At the end of a UAV's left boom, one part must hold the fin, stabilizer, rudder and tail wheel. Mm; x right (inboard), y forward from the stabilizer's leading edge, z up.

- Boom: 12 tube on x 0, z −5, ending at y −59; removable. Lead window on top at y −30.
- Stabilizer against x 11.5, centred on z 6: 5 spar at y −16, 11 spigot 3 long at y −49, 2.2 screws from outboard at y −7 and −61.
- Rudder: hinge y −82, nose radius 7.5, z 12.5 to 145.5, 2 mm rod. Its lower bearing has a tenon 8 wide, 6 high, 8 long, top at z 12, entering at y −73.5, and a 2.2 screw from behind at z 2.
- Servo on an outboard cover, 38 by 35 about y −53.5, z 44, with 2.2 screws in ears at z 21 and 67; its arm comes out inboard at y −48, z 31.5. Plug cover 32 by 21 about y −23, z 19.5, with 2.2 screws in ears at y −37 and −9.
- Wheel 34 by 13, 3 mm axle at x 3.5, y −12, z −113.6; 70 N upward.
- 20 a year, outdoors.

All these loads meet at the boom, so I make fin, socket and leg in one piece. Separate parts would need joints just where the wheel and the stabilizer pull. Sintered PA12 allows the closed hollow shape. It is sintered lying on its side, so the layers run along fin and leg and bending doesn't pull them apart.

The fin's wall is about 0.75 mm and the leg's 0.9 mm, as the leg takes the landing. Inside, solid bosses surround the boom, spar and screws. The boom's bore is 12.2 mm, a dry fit with one cross screw at y −51, so the tail comes off again.

The leg ends in a fork with a slot of 13.6 mm, and both cheeks are drilled in line for the axle. The slot's top corners are rounded to spare the cheeks' roots. The fin's top reaches back over the rudder as a lug for the rod. Its hole leaves end play, because the nylon shrinks in the cold and the carbon rod doesn't. A slot in the bottom drains the hub.

The part in build123d (millimetres):

```python
"""Tail frame left: the right one, whose +x is outboard, is built first and then mirrored.

The y of boom, windows, frame screw and wheels counts from the wing's leading edge; less TAIL_Y, it counts from the stabilizer's.
"""

import math
from functools import cache
from build123d import *

SKIN, POD_WALL, END_RIB = 0.7, 0.9, 0.8
GAP, PLAY, BOND = 0.5, 0.3, 0.15  # round control surfaces; on the size of a sliding fit; a glue line
PILOT, CLEAR, HEAD_ROOM, BOSS = 1.7, 2.4, 4.6, 6  # for ST2.2 tapping screws, ISO 7049
POWDER_HOLE, LEAD_IN = 4.5, 0.5
HINGE_BORE = 2.05
BOOM_X = 156
BOOM_Z = -5
BOOM_D = 12
BOOM_FRONT = -75
BOOM_L = 350
SOCKET_D = 15.4
BOOM_WINDOWS, WINDOW_L, WINDOW_W = (-104, -396), 20, 6  # ways for the tail leads
FRAME_BORE, FRAME_SCREW_Y, FRAME_SCREW_SEAT = BOOM_D + 0.2, -417, 8  # each tail frame sits dry on its boom, held by one cross screw
TAIL_Y, TAIL_W = -366, 23
STAB_T = 16
STAB_Z = 6
STAB_SCREW_Y = (-7, -61)
STAB_SCREW_SEAT = 4 - TAIL_W / 2
TAIL_SPAR = dict(d=5, bore=4, y=-16, z=STAB_Z, reach=164)
SPIGOT_Y = -49
SPIGOT_D = 11
SPIGOT_L = 3
HUB_FRONT, HUB_CHORD, HUB_BOTTOM, HUB_TOP, HUB_NOSE = 19, 73.5, -13, 18, 15
FIN_TOP, FIN_SWEEP, FIN_CAP = 146, 36, 5
RUDDER_R = 7.5
RUDDER_Y = -82
COLLAR_TOP = 12
TENON_W, TENON_H, TENON_L = 8, 6, 8
COLLAR_SCREW_DOWN = 10
DRAIN_Y, DRAIN_L, DRAIN_W = -67, 10, 4.2
LEG_LEAN, LEG_W, LEG_NOSE, LEG_HEEL = 3.5, 21, 12, 7
LEG_ROWS = ((-12, 12, -63), (-22, 7, -53), (-40, 2, -44), (-65, -1, -38), (-95, -2, -35), (-120, -2, -34))  # z, front, rear
LEG_SLOT_TOP, LEG_SLOT_R = -94, 2.5
GROUND_ANGLE = 4  # between the wing's flat underside and the ground
WHEEL_D = 34
AXLE_D = 3
AXLE_BOSS = 4.5
MAIN_WHEEL_Y = 43
MAIN_WHEEL_Z = -143
TAIL_WHEEL_Y = -378
TAIL_WHEEL_W = 13
TAIL_WHEEL_Z = MAIN_WHEEL_Z + (MAIN_WHEEL_Y - TAIL_WHEEL_Y) * math.tan(math.radians(GROUND_ANGLE))
SERVO_OFFSET = 5.5
SERVO_TOP = 8
ARM_R = 16
ARM_RISE = 2.5
COVER_T = 1.2
ELEVATOR_BAY = dict(u=19, v=17.5, ear=2, screws=46, turn=0, skin=STAB_T / 2, face=7.2, point=0)
FIN_BAY = {**ELEVATOR_BAY, "skin": TAIL_W / 2, "face": TAIL_W / 2 - 0.8}
FIN_BAY_AT = (0, -53.5, 44)
LEAD_V, LEAD_NOTCH = 9.5, (9, 4.5)  # passes a three-pin servo plug
WELL = dict(u=16, v=10.5, screws=28, turn=90, skin=0.8, face=0, point=0)  # as a bay, measured from the cover's face
WELL_LEDGE, WELL_WALL, WELL_RIM, WELL_BOSS = 0.8, 2.2, 3, 7
FIN_WELL_AT = (TAIL_W / 2 - WELL["skin"], -23, 19.5)
LEAD_PLUG = (10.5, 4, 24)
WEB_T = 0.8
WEB_L = 16
FIN_WEB_AT = (0, -27, 21)
X, Y, Z = Vector(1, 0, 0), Vector(0, 1, 0), Vector(0, 0, 1)
ADD, CUT, KEEP = Mode.ADD, Mode.SUBTRACT, Mode.INTERSECT
ON_BASE = (Align.CENTER, Align.CENTER, Align.MIN)
FAR = 400
ALL = (-FAR, FAR)
FIN_WELL = Plane(FIN_WELL_AT, x_dir=Z, z_dir=-X)


def about(middle, size):
    return middle - size / 2, middle + size / 2


def block(x, y, z, mode=ADD, at=Plane.XY):
    """A box between the given faces."""
    with Locations(at * Pos(sum(x) / 2, sum(y) / 2, sum(z) / 2)):
        Box(abs(x[1] - x[0]), abs(y[1] - y[0]), abs(z[1] - z[0]), mode=mode)


def bosses(spots, along, d, length, mode=ADD):
    """Cylinders that start at the spots."""
    with Locations(*(Plane(spot, z_dir=along) for spot in spots)):
        Cylinder(d / 2, length, align=ON_BASE, mode=mode)


def holes(spots, along, d, depth):
    bosses(spots, along, d, depth, CUT)


def lead_ins(spots, along, d):
    """Chamfers at the mouths of bores."""
    with Locations(*(Plane(spot, z_dir=along) for spot in spots)):
        Cone(d / 2 + LEAD_IN, d / 2, LEAD_IN, align=ON_BASE, mode=CUT)


def prism(sketch, plane, span, mode=ADD):
    """The sketch, drawn on the plane and extruded between two distances from it."""
    extrude(plane.offset(span[0]) * sketch, span[1] - span[0], dir=plane.z_dir, mode=mode)


def outline(*points):
    with BuildSketch() as sketch:
        with BuildLine():
            Polyline(*points, close=True)
        make_face()
    return sketch.sketch


def slots(spots, length, width, angle=0):
    with BuildSketch() as sketch:
        with Locations(*spots):
            SlotOverall(length, width, rotation=angle)
    return sketch.sketch


def faired(rows, count):
    """Rows at even steps of their first column, on curves that pass through the given ones and never overshoot."""
    steps = [b[0] - a[0] for a, b in zip(rows, rows[1:])]
    rates = [[(v - u) / h for u, v in zip(a, b)] for a, b, h in zip(rows, rows[1:], steps)]
    slopes = [rates[0], *([2 * p * q / (p + q) if p * q > 0 else 0 for p, q in zip(a, b)] for a, b in zip(rates, rates[1:])), rates[-1]]
    out = []
    for i in range(count):
        t, k = i / (count - 1) * sum(steps), 0
        while k < len(steps) - 1 and t / steps[k] > 1:
            t, k = t - steps[k], k + 1
        t, h = t / steps[k], steps[k]
        out.append([(1 + 2 * t) * (1 - t) ** 2 * a + t * (1 - t) ** 2 * h * p + t * t * (3 - 2 * t) * b + t * t * (t - 1) * h * q for a, b, p, q in zip(rows[k], rows[k + 1], slopes[k], slopes[k + 1])])
    return out


def bay_outline(bay, grow=0.0):
    """With an ear for each of the cover's screws, unless it is shrunk."""
    u, v = bay["u"] + grow, bay["v"] + grow
    with BuildSketch() as sketch:
        if bay["point"]:
            add(outline((-u, -v), (u, -v), (bay["point"] + grow, -1.5 - grow / 3), (bay["point"] + grow, 1.5 + grow / 3), (u, v), (-u, v)))
        else:
            Rectangle(2 * u, 2 * v)
        if grow >= 0:
            SlotCenterToCenter(bay["screws"], BOSS + 1 + 2 * grow, rotation=bay["turn"])
    return sketch.sketch


def cover_screws(bay):
    return [Vector(u, 0, -bay["face"]).rotate(Axis.Z, bay["turn"]) for u in about(0, bay["screws"])]


def lead_notch(bay, at, lead_v):
    block((-bay["u"] - 5, 1 - bay["u"]), about(lead_v, LEAD_NOTCH[0]), about(0, LEAD_NOTCH[1]), CUT, at)


def bay_walls(bay, at, lead_v):
    """The walls round a servo, the bosses of its cover's screws and the notch for its lead."""
    span = (-bay["skin"] - 1, bay["skin"] + 8)
    prism(bay_outline(bay, 1.1), at, span)
    prism(bay_outline(bay, -0.5), at, span, CUT)
    lead_notch(bay, at, lead_v)


def bay_openings(bay, at, output_v):
    """The cover's recess, its screws' pilots and the slot for the servo arm."""
    prism(bay_outline(bay, PLAY), at, (-bay["skin"] - 1, COVER_T - bay["face"]), CUT)
    holes([at.from_local_coords(spot) for spot in cover_screws(bay)], at.z_dir, PILOT, 8)
    prism(slots([(bay["ear"] + SERVO_TOP + ARM_RISE, output_v)], 20, 4.2, 90), at, (0, ARM_R), CUT)


def well_walls(at):
    """The rim round a plug well, and the bosses of its cover's screws."""
    prism(bay_outline(WELL, WELL_WALL), at, (-WELL["skin"] - 1, WELL_RIM))
    bosses([at.from_local_coords(spot) for spot in cover_screws(WELL)], at.z_dir, BOSS, WELL_BOSS)


def well_openings(at):
    """The cover's recess, the opening inside its ledge, and its screws' pilots."""
    prism(bay_outline(WELL, PLAY), at, (-WELL["skin"] - 1, COVER_T), CUT)
    prism(bay_outline(WELL, -WELL_LEDGE), at, (0, WELL_RIM + 0.1), CUT)
    holes([at.from_local_coords(spot) for spot in cover_screws(WELL)], at.z_dir, PILOT, WELL_BOSS + 0.1)


def strut_section(front, rear, width, nose, heel, inset=0.0):
    """A round nose toward +y, flat sides and a heel with round corners; x is across."""
    half, front, rear, nose, heel = width / 2 - inset, front - 1.15 * inset, rear + inset, nose - 1.15 * inset, max(heel - inset, 0.4)
    with BuildSketch() as sketch:
        with BuildLine():
            Bezier((half, front - nose), (half, front - nose / 2), (0.6 * half, front + 0.35 * nose), (-0.6 * half, front + 0.35 * nose), (-half, front - nose / 2), (-half, front - nose))
            FilletPolyline((-half, front - nose), (-half, rear), (half, rear), (half, front - nose), radius=heel)
        make_face()
    return sketch.sketch


def leg_body(inset=0.0, foot=LEG_ROWS[-1][0]):
    rows = faired(LEG_ROWS, 13)
    lean = lambda z: (z - rows[0][0]) / (TAIL_WHEEL_Z - rows[0][0])
    steep = [math.hypot(1, (b[2] - a[2]) / (b[0] - a[0])) for a, b in zip(rows, rows[1:])]
    with BuildPart() as leg:
        loft([Pos(-LEG_LEAN * lean(z), 0, z) * strut_section(front, rear + inset * (s - 1), TAIL_W - 0.4 - (TAIL_W - 0.4 - LEG_W) * lean(z), LEG_NOSE + (HUB_NOSE - LEG_NOSE) * (1 - lean(z)), LEG_HEEL, inset)
              for (z, front, rear), s in zip(rows, steep + [1])])
        if inset:
            block(ALL, ALL, (foot, HUB_BOTTOM - 0.5), KEEP)
    return leg.part


def fin_body(inset=0.0):
    rows = ((HUB_BOTTOM + 1.4 * inset, HUB_FRONT), (HUB_TOP, HUB_FRONT), (FIN_TOP - inset, -FIN_SWEEP))
    with BuildPart() as fin:
        loft([Pos(0, 0, z) * strut_section(front, -HUB_CHORD, TAIL_W, HUB_NOSE, 2, inset) for z, front in rows], ruled=True)
    return fin.part


@cache
def make_tail_frame_right():
    """Fin, boom socket and wheel leg in one; origin above the boom's axis, at the stabilizer's leading edge."""
    bay = Plane(FIN_BAY_AT, x_dir=-Z, z_dir=-X)
    boom_end, axle = BOOM_FRONT - BOOM_L - TAIL_Y, (TAIL_WHEEL_Y - TAIL_Y, TAIL_WHEEL_Z)
    cross, ties = (FRAME_SCREW_Y - TAIL_Y, BOOM_Z), [(STAB_SCREW_SEAT, y, STAB_Z) for y in STAB_SCREW_Y]
    with BuildPart(mode=Mode.PRIVATE) as frame:
        block(ALL, ALL, about(100, SKIN + 0.1))
        holes([(0, -50, 99)], Z, 14, 2)
        bosses([(0, boom_end - 1.5, BOOM_Z)], Y, SOCKET_D - 0.6, HUB_FRONT - boom_end + 5)
        block(about(0, BOOM_D - 2), (boom_end - 1, HUB_FRONT), (HUB_BOTTOM, BOOM_Z))
        bosses([(-TAIL_W / 2, TAIL_SPAR["y"], STAB_Z)], X, TAIL_SPAR["d"] + 2.4, TAIL_W)
        block((-TAIL_W, SPIGOT_L - TAIL_W / 2), (SPIGOT_Y - SPIGOT_D / 2 - 3, TAIL_SPAR["y"]), about(STAB_Z, STAB_T - 2))  # the stabilizer's seat
        bosses([(-TAIL_W / 2, *spot) for spot in (cross, *((y, STAB_Z) for y in STAB_SCREW_Y))], X, HEAD_ROOM + 3, TAIL_W)
        block(about(0, TENON_W + 2.4), (-HUB_CHORD, TENON_L - HUB_CHORD), (COLLAR_TOP - COLLAR_SCREW_DOWN - BOSS / 2, COLLAR_TOP + 1.2))
        bay_walls(FIN_BAY, bay, -LEAD_V)
        block((-FIN_BAY["u"] - 5, -FIN_BAY["u"] / 2), (-FIN_BAY["v"] - 5, -LEAD_V), about(0, LEAD_NOTCH[1] + 2), CUT, bay)  # the servo's plug drops from this corner to the well
        well_walls(FIN_WELL)
        block((-TAIL_W, LEAD_PLUG[0] / 2), about(FIN_WEB_AT[1], WEB_T), about(FIN_WEB_AT[2], WEB_L))
    with BuildPart(mode=Mode.PRIVATE) as room:
        add(fin_body(SKIN + 0.05))
        add(frame.part, mode=CUT)
    with BuildPart(mode=Mode.PRIVATE) as cap:
        prism(strut_section(-FIN_SWEEP - 0.3, RUDDER_Y - RUDDER_R, TAIL_W - 0.4, HUB_NOSE, TAIL_W / 2 - 2), Plane.XY, (FIN_TOP, FIN_TOP + FIN_CAP))
        fillet(cap.edges().group_by(Axis.Z)[-1], FIN_CAP - 2)
    with BuildPart() as tail:
        add(leg_body())
        for side in (-1, 1):  # the fork's cheeks taper to the axle
            prism(outline((axle[0] + side * 3, axle[1] - AXLE_BOSS), (axle[0] + side * 3, -FAR), (side * FAR, -FAR), (side * FAR, LEG_SLOT_TOP), (axle[0] + (side * 17 - 6.5), LEG_SLOT_TOP - 2)), Plane.YZ, ALL, CUT)
        block(ALL, ALL, (-FAR, axle[1] - AXLE_BOSS + 0.3), CUT)
        with BuildSketch(Plane.XZ), Locations((-LEG_LEAN, LEG_SLOT_TOP - WHEEL_D / 2)):
            RectangleRounded(TAIL_WHEEL_W + 2 * PLAY, WHEEL_D, LEG_SLOT_R)
        extrude(amount=FAR, both=True, mode=CUT)
        add(fin_body())
        add(cap.part)
        bosses([(0, HUB_FRONT - HUB_NOSE, BOOM_Z)], Y, SOCKET_D - 0.6, HUB_NOSE + 2)
        add(room.part, mode=CUT)
        add(leg_body(POD_WALL, LEG_SLOT_TOP + 2), mode=CUT)
        holes([(0, boom_end, BOOM_Z)], Y, FRAME_BORE, FAR)
        lead_ins([(0, HUB_FRONT + 2, BOOM_Z)], -Y, FRAME_BORE)
        holes([(FRAME_SCREW_SEAT, *cross), *ties], X, HEAD_ROOM, TAIL_W)
        holes([(0, *cross)], X, CLEAR, TAIL_W)
        holes([(0, *cross)], -X, PILOT, TAIL_W)
        holes(ties, -X, CLEAR, TAIL_W)
        prism(slots([(0, BOOM_WINDOWS[1] - TAIL_Y - 2)], WINDOW_L + 4, WINDOW_W + 1, 90), Plane.XY, (BOOM_Z, 3), CUT)
        holes([(-TAIL_W, TAIL_SPAR["y"], STAB_Z)], X, TAIL_SPAR["d"] + PLAY, TAIL_W + TAIL_SPAR["reach"] - BOOM_X + GAP)
        lead_ins([(-TAIL_W / 2, TAIL_SPAR["y"], STAB_Z)], X, TAIL_SPAR["d"] + PLAY)
        holes([(-TAIL_W, SPIGOT_Y, STAB_Z)], X, SPIGOT_D + PLAY, TAIL_W / 2 + SPIGOT_L + GAP)
        block(about(0, TENON_W + PLAY), (-HUB_CHORD - 1, TENON_L - HUB_CHORD + GAP), (COLLAR_TOP - TENON_H - BOND, COLLAR_TOP + BOND), CUT)
        prism(slots([(0, DRAIN_Y)], DRAIN_L, DRAIN_W), Plane.XY, (HUB_BOTTOM - 1, HUB_BOTTOM + 3), CUT)
        holes([(-LEG_LEAN, axle[0] - 6, LEG_SLOT_TOP - 1)], Z, POWDER_HOLE + 1.5, 5)
        holes([(-TAIL_W, *axle)], X, AXLE_D, 2 * TAIL_W)
        holes([(0, RUDDER_Y, FIN_TOP)], Z, HINGE_BORE + PLAY, FIN_CAP - END_RIB)
        holes([(0, -HUB_CHORD, COLLAR_TOP - COLLAR_SCREW_DOWN)], Y, PILOT, TENON_L + 1)
        bay_openings(FIN_BAY, bay, -SERVO_OFFSET)
        well_openings(FIN_WELL)
    return tail.part


right = make_tail_frame_right()

with BuildPart() as left:
    add(right)
    mirror(about=Plane.YZ, mode=Mode.REPLACE)

result = left.part
```
